When our model aircraft lands, its nose leg is pushed upward. A stop on the leg has to pass that push into the bearing block, and still let the leg steer 25 degrees each way.

The leg is a 5 mm spring-steel rod with a flat 0.5 deep and 6 long. Measured up the leg from the wheel's axle, the flat's middle is at 149.1. The nylon block has a slot there from 145.7 to 152.2, 13 wide and open at the side. Above and below it the leg runs in 5.2 bores, in bearings 11 across. The stop is slid into the slot before the leg is pushed up through it, and must come off again for repairs.

The push is 20 N. Expect dew and dust. Quantity: 40 a year.

20 N is a light load, so what matters is a smooth running face and a hold that can be undone. A turned ring does both. It is brass, which runs well against nylon without grease, does not rust and cuts quickly.

The ring is 6 high, which leaves 0.5 in the slot, and 12 across, which leaves 0.5 at each side. Its top face covers nearly the whole bearing, about 70 mm², so the pressure is only 0.3 MPa.

The bore is 5.1, to slide over the leg, with 0.3 chamfers to catch its end. One M3 set screw goes through the wall onto the flat. A screw 4 long then ends level with the outside, so nothing catches in the slot when the leg steers. If it ever slipped, the end of the flat would stop it after 1.5 mm.

The part in build123d (millimetres):

```python
"""Leg collar. The origin is the ring's middle, 149.1 up the leg from the wheel's axle; z points up the leg, and x out along the set screw."""

from build123d import *

RUN = 0.3
SET_SCREW = 3
STEERING_ARM = dict(hub=12, bore=5.1, arm=24, screw=-90)
COLLAR_D = 12
COLLAR_H = 6


def rod(d, a, b):
    a, b = Vector(a), Vector(b)
    return Solid.make_cylinder(d / 2, (b - a).length, Plane(a, z_dir=b - a))


with BuildPart() as collar:
    Cylinder(COLLAR_D / 2, COLLAR_H)
    Hole(STEERING_ARM["bore"] / 2)
    chamfer(collar.edges().filter_by(GeomType.CIRCLE), RUN)
    add(rod(SET_SCREW, (0, 0, 0), (COLLAR_D, 0, 0)), mode=Mode.SUBTRACT)

result = collar.part
```
